- Closes a quadcopter's board stack, carries the camera above it and the flight controller below.
- Datum: the top of four washers, at 18 mm from the centre on both axes; nose toward -y.
- A 3.0 mm spigot rises 0.7 mm through each washer, with an M2 thread inside. The M2 x 5 screws come from above.
- Flight controller: hangs on four 2.4 mm steel posts, 12.3 mm out on the same axes. Its rubber dampers end at z -1.8; the posts end at 2.3, under 3.2 mm screw heads. Its sockets reach z 0.4.
- Camera: 15.4 x 12.6 x 10.1 mm, looking 20 degrees up. Side pads 15.8 mm apart, 5 mm behind its front face, each take a 1.4 mm screw. A four-wire lead comes up behind it.
- The camera must keep its aim after 30 N from the front or side.
- 3,000 a year.

Keeping the camera's aim asks for stiffness, so I mould the plate, cheeks and ledge as one piece in glass-filled nylon. Side pins form the cheeks' screw holes.

The plate is 1.5 mm thick, a 27 mm square set on its corner with a lobe at each post. Collars underneath reach the washers and fit over the spigots with 0.1 mm of play. Four bosses reach down to the dampers. Slots save weight, and the open middle lets the camera lead through.

A side knock puts 15 N on each cheek. They are 1.1 mm thick at the screw and 1.9 mm at the root. At 5 mm below the screw the section is 5.2 x 1.54 mm, and the stress 15 x 5 x 6 / (5.2 x 1.54²) = 36 MPa. The camera's rear edge rests on the plate, and a ledge 7.2 mm wide supports its front, so a knock can't tip it either way.

The part in FreeCAD (millimetres):

```python
"""Top plate. Its underside is z = 0, 0.8 mm above the washers' top; BOSS_TOP, FC_Z and PLATE_TOP are heights in the craft, where the washers' top is at 21.3."""

import math
import FreeCAD as App
import Part
from FreeCAD import Vector

DRAFT = 1
FINE_DRAFT = 0.6
POST_R = 18  # stack posts: the standard whoop square, turned 45 degrees
M2_CLEAR = 2.2
BOSS_TOP = 13.5
ESC_T = 1
FC_T = 0.8
FC_Z = 18
HANGER_R, HANGER_D = 12.3, 4.2  # the four small screws that carry the flight controller
DAMPER_FLANGE = 0.9
DAMPER_SQUEEZE = 0.2
SLEEVE_D = 2.4
SLEEVE_PLAY = 0.1
STANDOFF_L = 6.5
SPIGOT_D = 3
SPIGOT_L = 1
SPIGOT_PLAY = 0.1
WASHER_T = 0.3
PLATE_SIDE, PLATE_T, PLATE_TOP, LOBE_R, LOBE_FILLET = 27, 1.5, 23.6, 2.7, 2.5
SLOT_FROM, SLOT_TO, SLOT_END = 9.2, 11, 2  # slots along the sides; their ends stay this far from the diagonals
OPENING_SIDE, CROSS_BAR = 15.8, (-SLOT_END, 0.8)
COLLAR_D, COLLAR_LEAD_IN = 4.7, 0.15
CHEEK_T, CHEEK_FOOT, CHEEK_R = 1.1, (-5.5, 0.2), 1.9
CHEEK_ROOT = 1.8  # the cheeks thicken toward the plate, against a knock from the side
REST_W, REST_DEPTHS = 7.2, (1, 2.3)  # ledge under the camera, from and to behind its front face
ESC_TOP = BOSS_TOP + ESC_T
STANDOFF_TOP = ESC_TOP + STANDOFF_L
PLATE_Z = PLATE_TOP - PLATE_T
CAMERA_TILT, CAMERA_Y = 20, -7.9
HOUSING_H = 12.6
HOUSING_L = 9
HOUSING_WALL = 1.1
PIVOT_DEPTH = 5
PIVOT_X = 7.9
SMALL_CLEAR = 1.5

ORIGIN, X_DIR, Z_DIR = Vector(0, 0, 0), Vector(1, 0, 0), Vector(0, 0, 1)


def lean(height, angle=DRAFT):
    return height * math.tan(math.radians(angle))


def prism(points, direction):
    return Part.Face(Part.makePolygon(points + [points[0]])).extrude(direction)


def around(radius, z=0):
    """Four points on the diagonals of the plate."""
    return [Vector(radius, 0, z), Vector(0, radius, z), Vector(-radius, 0, z), Vector(0, -radius, z)]


def diamond(side):
    """A square block on its corner, as thick as the plate."""
    return Part.makeBox(side, side, PLATE_T, Vector(-side / 2, -side / 2, 0)).rotated(ORIGIN, Z_DIR, 45)


def plate_plan():
    """Outline of the top plate: a square on its corner, with a lobe for each post."""
    lobe = Vector(POST_R, 0, 0)
    post = POST_R / math.sqrt(2)
    across = PLATE_SIDE / 2 + LOBE_FILLET
    along = post - math.sqrt((LOBE_R + LOBE_FILLET) ** 2 - (across - post) ** 2)
    center = Vector(across + along, across - along, 0) * (1 / math.sqrt(2))  # of the fillet beside the lobe
    to_lobe = (lobe - center) * (1 / (LOBE_R + LOBE_FILLET))
    to_side = Vector(-1, -1, 0) * (1 / math.sqrt(2))
    middle = to_lobe + to_side
    start = center + to_lobe * LOBE_FILLET
    mid = center + middle * (LOBE_FILLET / middle.Length)
    end = center + to_side * LOBE_FILLET

    def across_side(p):
        return Vector(p.y, p.x, 0)

    quarter = [
        Part.Arc(Vector(start.x, -start.y, 0), Vector(POST_R + LOBE_R, 0, 0), start).toShape(),
        Part.Arc(start, mid, end).toShape(),
        Part.LineSegment(end, across_side(end)).toShape(),
        Part.Arc(across_side(end), across_side(mid), across_side(start)).toShape(),
    ]
    edges = [edge.rotated(ORIGIN, Z_DIR, angle) for angle in (0, 90, 180, 270) for edge in quarter]
    return Part.Face(Part.Wire(edges))


def camera_place():
    """The housing leans back, with its rear lower edge on the top plate and its front on a ledge."""
    tilt = math.radians(CAMERA_TILT)
    low = HOUSING_H / 2 * math.cos(tilt) + (HOUSING_L + HOUSING_WALL) * math.sin(tilt)
    return App.Placement(Vector(0, CAMERA_Y, PLATE_TOP + low), App.Rotation(X_DIR, 90 - CAMERA_TILT))


def pivot():
    """y and z of the camera's side screws, from the top plate's underside."""
    at = camera_place().multVec(Vector(0, 0, -PIVOT_DEPTH))
    return at.y, at.z - PLATE_Z


def rest_top():
    """y and z of the two ends of the ledge's sloping top, from the top plate's underside."""
    ends = [camera_place().multVec(Vector(0, lean(HOUSING_L - depth, FINE_DRAFT) - HOUSING_H / 2, -depth)) for depth in REST_DEPTHS]
    return [(at.y, at.z - PLATE_Z) for at in ends]


def camera_rest(front, rear):
    """The ledge under the camera's front, which keeps a knock from tipping it down."""
    side = [(front[0] - lean(front[1]), PLATE_T), (rear[0] + lean(rear[1]), PLATE_T), rear, front]
    rest = prism([Vector(-REST_W / 2, y, z) for y, z in side], Vector(REST_W, 0, 0))
    half = REST_W / 2
    top_half = half - lean(front[1], 5 * DRAFT)
    face = [(-half, PLATE_T), (half, PLATE_T), (top_half, PLATE_T + front[1]), (-top_half, PLATE_T + front[1])]
    return rest.common(prism([Vector(x, 0, z) for x, z in face], Vector(0, -POST_R, 0)))


def cheeks(y, z):
    """The two uprights that hold the camera."""
    side = [(CHEEK_FOOT[0], PLATE_T), (CHEEK_FOOT[1], PLATE_T), (y + CHEEK_R, z + CHEEK_R), (y - CHEEK_R, z + CHEEK_R)]
    cheek = prism([Vector(0, py, pz) for py, pz in side], Vector(SLOT_TO, 0, 0))
    top = [e for e in cheek.Edges if e.BoundBox.XLength > SLOT_TO / 2 and e.CenterOfMass.z > z]
    cheek = cheek.makeFillet(CHEEK_R - 0.2, top)
    draft = lean(CHEEK_R, FINE_DRAFT)
    front = [(PIVOT_X - lean(z - PLATE_T, FINE_DRAFT), PLATE_T), (PIVOT_X + CHEEK_ROOT, PLATE_T), (PIVOT_X + CHEEK_T + draft, z - CHEEK_R),
             (PIVOT_X + CHEEK_T - draft, z + CHEEK_R), (PIVOT_X + draft, z + CHEEK_R)]
    cheek = cheek.common(prism([Vector(px, -SLOT_TO, pz) for px, pz in front], Vector(0, 2 * SLOT_TO, 0)))
    cheek = cheek.cut(Part.makeCylinder(SMALL_CLEAR / 2, SLOT_TO, Vector(0, y, z), X_DIR))
    return [cheek, cheek.mirror(ORIGIN, X_DIR)]


y, z = pivot()
rest_front, rest_rear = rest_top()
rest_y, rest_half = rest_rear[0] + 0.3, (OPENING_SIDE / 2 + SLOT_FROM) / math.sqrt(2)

plate = plate_plan().extrude(Vector(0, 0, PLATE_T))
plate = plate.makeChamfer(0.2, [e for e in plate.Edges if e.BoundBox.ZMin > PLATE_T / 2])

# feet of the cheeks
foot_w = CHEEK_ROOT + 0.6
feet = [Part.makeBox(foot_w, SLOT_TO, PLATE_T, Vector(x - foot_w / 2, -SLOT_TO, 0))
        for x in (-PIVOT_X - CHEEK_ROOT / 2, PIVOT_X + CHEEK_ROOT / 2)]

slots = diamond(2 * SLOT_TO).cut([
    diamond(2 * SLOT_FROM),
    Part.makeBox(2 * POST_R, 2 * SLOT_END, PLATE_T, Vector(-POST_R, -SLOT_END, 0)),
    Part.makeBox(2 * SLOT_END, 2 * POST_R, PLATE_T, Vector(-SLOT_END, -POST_R, 0)),
] + feet)

hanger_w = HANGER_D + 0.4
opening = diamond(OPENING_SIDE).cut([
    Part.makeBox(2 * POST_R, CROSS_BAR[1] - CROSS_BAR[0], PLATE_T, Vector(-POST_R, CROSS_BAR[0], 0)),
    Part.makeBox(2 * SLOT_END, hanger_w, PLATE_T, Vector(-SLOT_END, HANGER_R - hanger_w / 2, 0)),
    prism([Vector(-rest_half - rest_y, rest_y, 0), Vector(0, -rest_half, 0), Vector(rest_half + rest_y, rest_y, 0)],
          Vector(0, 0, PLATE_T)),  # foot of the ledge
] + feet)

windows = [w.makeFillet(0.4, [e for e in w.Edges if e.BoundBox.ZLength > PLATE_T / 2])
           for w in slots.Solids + opening.Solids]
plate = plate.cut(windows)

collar_h = PLATE_Z - STANDOFF_TOP - WASHER_T
collars = [Part.makeCone(COLLAR_D / 2, COLLAR_D / 2 - lean(collar_h), collar_h, p, -Z_DIR) for p in around(POST_R)]
# hangers for the flight controller
hanger_h = PLATE_Z - (FC_Z + FC_T + DAMPER_FLANGE - DAMPER_SQUEEZE)
hangers = [Part.makeCone(HANGER_D / 2, HANGER_D / 2 - lean(hanger_h), hanger_h, p, -Z_DIR) for p in around(HANGER_R)]
plate = plate.fuse(collars + hangers + cheeks(y, z) + [camera_rest(rest_front, rest_rear)]).removeSplitter()

holes = [Part.makeCylinder(M2_CLEAR / 2, 2 * POST_R, p) for p in around(POST_R, -POST_R)]
spigot_r = (SPIGOT_D + SPIGOT_PLAY) / 2
for p in around(POST_R, -collar_h):
    holes.append(Part.makeCylinder(spigot_r, SPIGOT_L - WASHER_T + SPIGOT_PLAY, p))
    holes.append(Part.makeCone(spigot_r + COLLAR_LEAD_IN, spigot_r, COLLAR_LEAD_IN, p))
holes += [Part.makeCylinder((SLEEVE_D + SLEEVE_PLAY) / 2, 2 * POST_R, p) for p in around(HANGER_R, -POST_R)]

result = plate.cut(holes).removeSplitter()
Part.show(result)
```
